A robot's wrist tilts between two prongs. A reducer in one prong locates it. In the other prong this part holds the inner ring of a support bearing, which must stay free to slide endwise. Motor cables pass through the middle.

Datum: the prong's outer face, on the tilt axis; inward is negative.
- Prong: 37 H7 bore from 0 to −7.5. Four M4 threads, 25 mm from the axis, at 60°, 120°, 240° and 300°.
- Bearing, 35 × 47 × 7: from −9 to −16, carried by the wrist. Allow it at least 0.5 mm outward.
- A plastic bush, 27.08 mm outside, is pressed in from the outer end; its flange is 36 mm across.
- A plug with an 8 mm head stands 36 mm from the axis.
- Load: about 130 N across the axis, from a 5 kg payload and the wrist's own weight.
- The part must go in from outside, after the wrist. Make 300 a year.

Going in from outside means that every step gets smaller inward, so this is a stepped bush with a flange at its outer end. It is turned from 6061-T6 bar in one go, which keeps the steps in line, and the flange is drilled in a jig.

The journal is 34.97 mm, a slip fit in the bearing's 35 mm ring, so the ring can slide and the reducer alone locates the wrist. The shoulder behind it starts at −8.2, which gives the ring 0.8 mm. That shoulder, 36.97 mm across, centres the part in the prong's 37 H7 bore.

A 27 mm bore takes the bush with 0.08 mm of press and leaves a 4 mm wall under the bearing, ample for 130 N.

The flange is 60 mm across and 3 mm thick. Its edge, 30 mm from the axis, keeps 2 mm off the plug's head, and the screw heads clear the bush's flange. Four 4.5 mm holes take the screws. The leading edge is chamfered 0.5 mm to find the ring.

CAD program (CadQuery, mm):

```python
"""Bearing seat. Its z axis is the tilt axis and points outward from the wrist's middle; the prong's outer face, the brief's datum, is at z = 44."""

import math
import cadquery as cq

CLEAR = {3: 3.4, 4: 4.5, 5: 5.5, 6: 6.6, 8: 9, 10: 11, 12: 14}


def polar(radius, angle):
    return radius * math.cos(math.radians(angle)), radius * math.sin(math.radians(angle))


LEAD = 0.5
SLIP = 0.015
PRONG_Y = 44
WRIST_HALF = 35
SUPPORT, SEAT_BORE = (35, 47, 7), 27  # ball bearing 6807; the J6 motor's leads pass through its journal
SUPPORT_Y, FLOAT = WRIST_HALF - SUPPORT[2], 0.8  # the J5 reducer locates the wrist, so the support bearing slides on its journal
SEAT_SCREWS, SEAT_FLANGE = [polar(25, a) for a in (60, 120, 240, 300)], 3
SEAT_SECTION = [(SEAT_BORE / 2, SUPPORT_Y, LEAD), (SUPPORT[0] / 2 - SLIP, SUPPORT_Y, LEAD), (SUPPORT[0] / 2 - SLIP, WRIST_HALF + FLOAT), (SUPPORT[0] / 2 + 1 - SLIP, WRIST_HALF + FLOAT, 0.3),
                (SUPPORT[0] / 2 + 1 - SLIP, PRONG_Y), (30, PRONG_Y, 0.3), (30, PRONG_Y + SEAT_FLANGE, 0.3), (SEAT_BORE / 2, PRONG_Y + SEAT_FLANGE, LEAD)]


def chamfered(section):
    """The points of a lathe section (r, z); a third number chamfers that corner."""
    points = []
    for before, corner, after in zip(section[-1:] + section[:-1], section, section[1:] + section[:1]):
        if len(corner) == 2:
            points.append(corner)
            continue
        for other in (before, after):
            share = corner[2] / math.dist(corner[:2], other[:2])
            points.append(tuple(a + (b - a) * share for a, b in zip(corner[:2], other[:2])))
    return points


result = (
    cq.Workplane("XZ")
    .polyline(chamfered(SEAT_SECTION))
    .close()
    .revolve(360, (0, 0, 0), (0, 1, 0))
    .faces(">Z")
    .workplane(origin=(0, 0, 0))
    .pushPoints(SEAT_SCREWS)
    .hole(CLEAR[4])
)
```
